4,500 a year of this conductor are needed. It carries 630 A into a vacuum interrupter and moves the contact. Heights are from its lower end, with the contacts open.

- Drive: an M12 stud enters about 20 from below and is screwed in or out to set the length. It presses with 2,700 N when closed.
- Current: a clamp with a 24 mm bore grips it from 2 to 22.
- Guide: a plastic bush, bore 24.2, from 40 to 75. Its key is 4.8 wide and reaches in to 10.2 from the axis, to keep twist off the bellows.
- Bellows: 34 inside, closed on top by a sheet disc with a 24.1 bore, whose underside lies at 108.7.
- Contact: its back lies at 117, with a recess 16 across and 3 deep.

The stem rises 9 to close, and 3 more as the contacts wear. Disc and contact are brazed on in a vacuum furnace, and the upper end stays in high vacuum for life.

Oxygen-free copper is the choice because the stem is brazed in vacuum and then lives in it; ordinary copper would give off gas. It is turned from bar, and the keyway is milled.

The shaft is 24 across. Its weakest section lies just above the clamp, where the M12 hole and the keyway leave about 330 mm²: 630 / 330 = 1.9 A/mm², and 2,700 / 330 = 8 MPa.

The hole is 28 deep, 8 more than the stud needs, which leaves room for setting. The keyway, 5 wide and 2 deep, runs from the lower end to 82. It covers the bush when open, and closing only moves the bush further down it.

A collar 31 across and 3 thick carries the bellows' disc and clears the bellows by 1.5 all round. On top, a spigot of 15.9 x 2.95 centres the contact and leaves 0.05 for the braze.

The part in FreeCAD (millimetres):

```python
"""Moving stem."""

import FreeCAD as App
import Part
from FreeCAD import Vector

BRAZE_GAP = 0.05
SEAM = 379
ARM_H = 170
ARM_T = 15
TERMINAL_T = 20
TERMINAL_H = ARM_H - ARM_T / 2 - TERMINAL_T
CONTACT_GAP = 9  # the stem's rise to close
STEM_D, STEM_TOP, STEM_FOOT, STEM_HEAD, SPIGOT_D, SPIGOT_H = 24, SEAM + TERMINAL_H, 312, 5, 16, 3
END_CAP_HIGH = 10
END_CAP_T = 1.2
CERAMIC_LONG = 130
CERAMIC_TOP = STEM_TOP - STEM_HEAD - END_CAP_HIGH
CERAMIC_FOOT = CERAMIC_TOP - CERAMIC_LONG
BOTTLE_FOOT = CERAMIC_FOOT - END_CAP_HIGH
CONTACT_T = 8
CONTACT_Z = (CERAMIC_TOP + CERAMIC_FOOT + CONTACT_GAP) / 2
BELLOWS_LONG = 53
BELLOWS_Z = BOTTLE_FOOT + END_CAP_T
COLLAR_Z, COLLAR_D, COLLAR_T = BELLOWS_Z + BELLOWS_LONG, 31, 3
KEY_WIDE = 5
KEY_DEEP = 2
KEY_LONG = 82
STEM_TAP = 28


def turned(profile):
    """Revolves (radius, height) corners about z."""
    points = [Vector(x, 0, z) for x, z in profile]
    face = Part.Face(Part.makePolygon(points + points[:1]))
    return face.revolve(Vector(0, 0, 0), Vector(0, 0, 1), 360)


r, collar, top = STEM_D / 2, COLLAR_Z - STEM_FOOT, CONTACT_Z - CONTACT_GAP - CONTACT_T - STEM_FOOT
spigot, tip = SPIGOT_D / 2 - BRAZE_GAP, top + SPIGOT_H - BRAZE_GAP
stem = turned([(0, 0), (r - 1, 0), (r, 1), (r, collar - COLLAR_T), (COLLAR_D / 2, collar - COLLAR_T), (COLLAR_D / 2, collar), (r, collar),
               (r, top), (spigot, top), (spigot, tip), (0, tip)])
stem = stem.makeFillet(0.5, [e for e in stem.Edges if e.Length > 1 and abs(e.CenterOfMass.z - tip) < 1e-3])
stem = stem.cut(Part.makeCylinder(6, STEM_TAP))

# the keyway keeps twist off the bellows
x, half, shoulder = r - KEY_DEEP, KEY_WIDE / 2, KEY_LONG - KEY_WIDE / 2
a, b = Vector(x, -half, -1), Vector(x, half, -1)
c, d = Vector(x, half, shoulder), Vector(x, -half, shoulder)
keyway = Part.Face(Part.Wire([
    Part.makeLine(a, b),
    Part.makeLine(b, c),
    Part.Arc(c, Vector(x, 0, KEY_LONG), d).toShape(),
    Part.makeLine(d, a),
]))
stem = stem.cut(keyway.extrude(Vector(2 * KEY_DEEP, 0, 0)))

result = stem.removeSplitter()
Part.show(result)
```
